Three fans cool a server case through its slotted front wall. This part holds them and makes them draw from that wall only.

Datum: case middle (x, right positive from the rear), rear face (y, forward), underside (z); mm.

- Fans: 80 x 80 x 25, centres x = 4.5, 85 and 165.5, z = 43.5; screw holes 71.5 apart, air opening 76. Intake faces forward. They are fitted from the rear.
- Front wall: inner face y = 518.8; M3 screws come through it at x = -32.5 and 202.5, z = 26 and 62. Its foot covers the floor up to z = 2.4, back to y = 502.
- Floor top z = 1.2. The wall's top lip has its underside at z = 85.4 and reaches back to y = 500.5.
- Drives end at y = 466; leave the fans some distance from them.
- Air: 14 l/s at no more than 35 Pa, so leaks back to the intake matter.
- Quantity: 3,000 a year.

With so little pressure, air that slips round the fans back to their intake is lost cooling. So the bracket is a full-height channel, not three separate mounts.

Its plate stands at y = 500, just behind the wall's foot and under its lip. There it can run from z = 1.6 to 85, with gaps of only 0.4 mm at top and bottom. Two legs reach forward to the wall and close the ends. The box is 17.6 mm deep, which lets air from slots between the fans reach their openings. The fans hang behind the plate and end at y = 475, 9 mm from the drives.

The material is 1.2 mm galvanised steel, turret-punched and folded. The three 76 mm openings leave 4.5 mm webs. Twelve tapped collars take the fan screws from the rear, and the legs' feet turn inwards with four more for the wall's screws.

The part in CadQuery (millimetres):

```python
"""Fan bracket."""

import cadquery as cq

T = 1.2
BEND = 2 * T                                 # a bend's reach from the outside
EDGE_BREAK = 0.2                             # brushed onto the cut edges of pieces too large for the tumbler
M3 = 3
COLLAR_H = 1.1
SIDES = (-1, 1)
DEPTH = 520
FRONT_IN = DEPTH - T
FAN_HOLES = 71.5
FAN_OPENING = 76
FAN_X, FAN_Y, FAN_Z = (4.5, 85, 165.5), 500, 43.5
FAN_SCREWS = [(x + a * FAN_HOLES / 2, FAN_Z + b * FAN_HOLES / 2) for x in FAN_X for a in SIDES for b in SIDES]
BRACKET_X, BRACKET_Z, BRACKET_LEG_Z, BRACKET_FOOT = (-39, 209), (1.6, 85), (4, 85), 10.5  # it boxes in the fans' inlet
BRACKET_SCREWS = [(z, x) for x in (BRACKET_X[0] + 6.5, BRACKET_X[1] - 6.5) for z in (26, 62)]  # as z, x


def folded_leg(s, x):
    """The leg on side s with its outside at x, folded at the fan wall and at the foot."""
    leg = (
        cq.Workplane("XY", origin=(0, 0, BRACKET_LEG_Z[0]))
        .polyline([
            (x - s * 3, FAN_Y),
            (x, FAN_Y),
            (x, FRONT_IN),
            (x - s * BRACKET_FOOT, FRONT_IN),
            (x - s * BRACKET_FOOT, FRONT_IN - T),
            (x - s * T, FRONT_IN - T),
            (x - s * T, FAN_Y + T),
            (x - s * 3, FAN_Y + T),
        ])
        .close()
        .extrude(BRACKET_LEG_Z[1] - BRACKET_LEG_Z[0])
    )
    for bend_x, radius in ((x, BEND), (x - s * T, BEND - T)):
        leg = leg.edges("|Z").filter(lambda e: abs(e.Center().x - bend_x) < 0.01).fillet(radius)
    return leg


def collars(sheet, outside, places, d=M3, high=COLLAR_H):
    """Extruded and tapped collars that rise from the inner face, behind these places on the outside."""
    return (
        sheet.copyWorkplane(outside.workplane(offset=-T))
        .pushPoints(places)
        .circle((d + T) / 2)
        .extrude(-high)
        .copyWorkplane(outside)
        .pushPoints(places)
        .cskHole(d, d + 2 * EDGE_BREAK, 90, depth=T + high)  # the punch draws in the mouth
    )


fan_wall = cq.Workplane("XZ", origin=(0, FAN_Y, 0))
feet = cq.Workplane("ZX", origin=(0, FRONT_IN, 0))

bracket = (
    cq.Workplane("XZ", origin=(0, FAN_Y, 0))
    .moveTo(sum(BRACKET_X) / 2, sum(BRACKET_Z) / 2)
    .rect(BRACKET_X[1] - BRACKET_X[0] - 2 * BEND, BRACKET_Z[1] - BRACKET_Z[0])
    .pushPoints([(x, FAN_Z) for x in FAN_X])
    .circle(FAN_OPENING / 2)
    .extrude(-T)
)
bracket = collars(bracket, fan_wall, FAN_SCREWS)
for s, x in zip(SIDES, BRACKET_X):
    bracket = bracket.union(folded_leg(s, x))
bracket = collars(bracket, feet, BRACKET_SCREWS)

result = bracket
```
